A powered arm worn on the back sends its weight and moment down two upright tubes to a hip belt. This part joins the tubes to the belt.

- Datum: the part's centre; x across the back, y up.
- Tubes: 20 mm wide, centred at x = ±40, lying on the rear face. Each has two M5 screws 24 mm apart in height, which reach 4.5 mm past the tube wall.
- Belt: a 4 mm leather strap on the front face, held by four M5 screws at x = ±22, y = ±17, which reach 4.8 mm past the strap.
- The belt's height on the tubes must be settable over at least 20 mm, in steps of 12 mm or less.
- Load: 25 N m tipping fore and aft, shared by both tubes; about 520 N on each tube screw.
- Worn indoors, against sweat and clothing.
- Five a year.

Both sets of screws end inside this part, so the simplest answer is a flat plate with threads and no loose nuts against the wearer. I make it 5 mm thick in 6061-T6: the longer screws reach 4.8 mm in and stay below the far face.

For the height setting, each tube gets a column of five M5 holes, 12 mm apart. The tube's two screws span two steps, so they fit in three positions and give 24 mm in all. At 520 N, a thread engaged for 4.5 mm sees only about 10 MPa in shear.

The outline follows from the holes. At 104 × 64 mm it leaves 8 mm from the end holes' centres to the edge and covers the full width of both tubes. The corners are rounded to 8 mm because the plate lies against a padded belt. The blank is laser-cut, then drilled and tapped in a jig so that both columns match the tubes.

The model, in CadQuery:

```python
"""Lumbar plate. Five holes for each rail set the length of the back."""

import cadquery as cq

RAIL_XS = (-40, 40)
LUMBAR_W = 104
LUMBAR_H = 64
LUMBAR_T = 5
LUMBAR_STEP = 12
BELT_SCREWS = [(x, y) for y in (-17, 17) for x in (-22, 22)]

LUMBAR_HOLES = [(x, k * LUMBAR_STEP) for x in RAIL_XS for k in range(-2, 3)]

plate = (
    cq.Workplane("XY")
    .rect(LUMBAR_W, LUMBAR_H)
    .extrude(LUMBAR_T)
    .edges("|Z")
    .fillet(8)
    .faces(">Z")
    .workplane(origin=(0, 0, LUMBAR_T))
    .pushPoints(LUMBAR_HOLES + BELT_SCREWS)
    .hole(5)
)

result = plate
```
